One of the substation's outer doors has a window, and the glass must not fall inward if its sealant ever lets go. Two identical bars, one along the top edge and one along the bottom, are to keep it in place from inside.

Datum: the inner face of the door's 2 mm steel skin and the edge of the glass. The toughened pane is 490 mm wide, 414 mm high and 4 mm thick, weighs 2 kg and lies in sealant on the skin. The opening in the skin begins 17 mm inside the pane's edge; nothing of the bars should show through it. Above and below the pane the skin is flat and free for at least 40 mm; at the hinge side a stiffener stands 20 mm from the glass.

Wind presses on the glass with 300 Pa, and the door gets slammed. The glass must not be clamped hard. The window is outdoors. 600 a year.

The bar has to start on the skin and end behind a 4 mm pane, so it is a strip with a joggle: 1.5 mm DC01, laser-cut and bent twice, 490 mm long like the pane.

Its foot lies flat on the skin from 9 to 30 mm outside the glass, which leaves room to fix it. Spot welds won't do, though: the glass must be in before the second bar goes on, and by then the door is painted against the weather. A spot weld doesn't take through paint, and burns it. So the foot has five 4.1 mm holes, 110 mm apart and 20 mm outside the glass, for sealed 4 mm blind rivets that are set after painting and glazing. The bar misses the door's paint that way, and bare DC01 would rust, so it is painted by itself before it is fitted. The door's designer is asked for the same holes in the skin, five above the pane and five below.

Between 9 and 1 mm the bar slopes up, and then it runs on over the glass at 6 mm. It is to catch the pane without pressing on it; steel drawn tight on glass could crack it at the first slam. A lip at 4.2 mm would be too low: 4 mm glass may be 4.2 mm thick, and the sealant under it takes room too. On a 1 mm bed the glass reaches 5.2 mm, so such a bar would press on it by 1 mm. At 6 mm there is 0.8 mm of air over the thickest glass, enough for bends that are 0.5 mm out. Spacers between skin and glass must hold the bed to 1 mm; whoever glazes the door is asked to lay them.

It laps the pane by 14 mm. The opening begins at 17 mm, so the bar stays hidden by 3 mm.

Strength is no issue. The wind's 300 Pa on the whole pane is 61 N, or about 30 N a bar. Even at the lip's tip, 34 mm from the rivets, that gives 30 x 34 / 176 = 6 MPa across their holes. The bar is the same at top and bottom, simply turned over.

CAD program (OpenSCAD, mm):

```openscad
// Glazing bar. A joggled strip, fixed to the skin, that laps over the pane. The pane's edge is on z = 0.

$fn = 96;

LIGHT_T = 1.5;
PANE_W = 490;
PANE_T = 4;
BED_T = 1;  // sealant under the pane, held by spacers
LIP_AIR = 1;  // over a 4 mm pane; 0.8 over the thickest
RIVET_HOLE = 4.1;

function heading(a, b) = atan2(b.y - a.y, b.x - a.x);
function left(angle) = [-sin(angle), cos(angle)];

// Points of the arc at bend p, between the headings a and b, on the line that lies shift to the left of the face.
function bend(p, a, b, thickness, radius, shift) =
    let (
        turn = b - a,
        r = sign(turn) * (radius + (turn * thickness > 0 ? abs(thickness) : 0)),
        centre = p + (left(a) + left(b)) * r / (1 + left(a) * left(b)),
        steps = ceil($fn * abs(turn) / 360)
    )
    [for (i = [0 : steps]) centre - left(a + turn * i / steps) * (r - shift)];

// One side of the sheet, with its bends rounded.
function side(points, thickness, radius, shift) =
    let (
        last = len(points) - 1,
        ways = [for (i = [0 : last - 1]) heading(points[i], points[i + 1])]
    )
    [
        points[0] + left(ways[0]) * shift,
        for (i = [1 : last - 1])
            each bend(points[i], ways[i - 1], ways[i], thickness, radius, shift),
        points[last] + left(ways[last - 1]) * shift
    ];

// Section of bent sheet. The points run along one face, with the metal on their left (on their right if the thickness is negative).
module folded(points, thickness) {
    radius = abs(thickness);
    face = side(points, thickness, radius, 0);
    back = side(points, thickness, radius, thickness);
    polygon(concat(face, [for (i = [len(back) - 1 : -1 : 0]) back[i]]));
}

difference() {
    rotate([90, 0, 90])
        linear_extrude(height = PANE_W, center = true)
            folded([[PANE_T + BED_T + LIP_AIR, -14], [PANE_T + BED_T + LIP_AIR, 1], [0, 9], [0, 30]], -LIGHT_T);
    // Rivet holes in the foot; the skin needs the same.
    for (x = [-220 : 110 : 220])
        translate([x, -1, 20])
            rotate([-90, 0, 0])
                cylinder(d = RIVET_HOLE, h = LIGHT_T + 2);
}
```
